The lower mast of a rover needs its upright, one a year. It is welded between a foot plate and a top flange whose facing surfaces are 292 mm apart; each plate has a 40 mm hole on the axis. Four ribs, 6 mm thick, brace each end, at 30°, 150°, 210° and 330° from the rover's left, and reach 68 mm along the upright.

Up the inside run a 13 mm cable trunk and a 5 mm lead. The trunk leaves toward the right (180°), 262 mm above the foot plate, through a grommet for a 20 mm hole. The lead goes on through the top.

The foot's screws stand on a 140 mm circle, so keep within 110 mm across. Above sits a 12 kg camera head, its centre 612 mm over the foot plate's upper face; allow 3 g sideways. It works outdoors.

The head may push sideways from any direction, and cables have to run inside, so a round tube suits both. I saw it from 6061-T6 tube, 70 mm across with a 4 mm wall, to 292 mm, and drill one hole.

At 3 g the head pushes with 353 N, which makes 216 N·m at the foot. The section modulus is 12,950 mm³, so the stress is 17 MPa. Welding softens this alloy near the joints, and that low figure leaves room for it.

The 62 mm bore passes trunk and lead side by side, with space for the trunk to bend toward its exit. The 20 mm exit hole goes through one wall only. It lies midway between two ribs, about 5 mm from each, so the welds stay clear of it. At that height the bending moment is down to 124 N·m.

The model, in OpenSCAD:

```openscad
// Mast tube.

$fn = 96;

BODY_TOP = 799;
SKIN = 3;
DECK_Z = BODY_TOP + SKIN;
MAST_D = 70;
MAST_WALL = 4;
MAST_T = 8;
MAST_JOINT = 1110;
MAST_PORT_Z = 1072;
TRUNK_PORT_D = 20;
MAST_L = MAST_JOINT - DECK_Z - 2 * MAST_T;
eps = 0.01;

module tube() {
    difference() {
        cylinder(d = MAST_D, h = MAST_L);
        translate([0, 0, -eps])
            cylinder(d = MAST_D - 2 * MAST_WALL, h = MAST_L + 2 * eps);
        translate([-MAST_D / 2 - eps, 0, MAST_PORT_Z - DECK_Z - MAST_T])
            rotate([0, 90, 0])
                cylinder(d = TRUNK_PORT_D, h = 2 * MAST_WALL + eps);  // the head's cable
    }
}

tube();
```
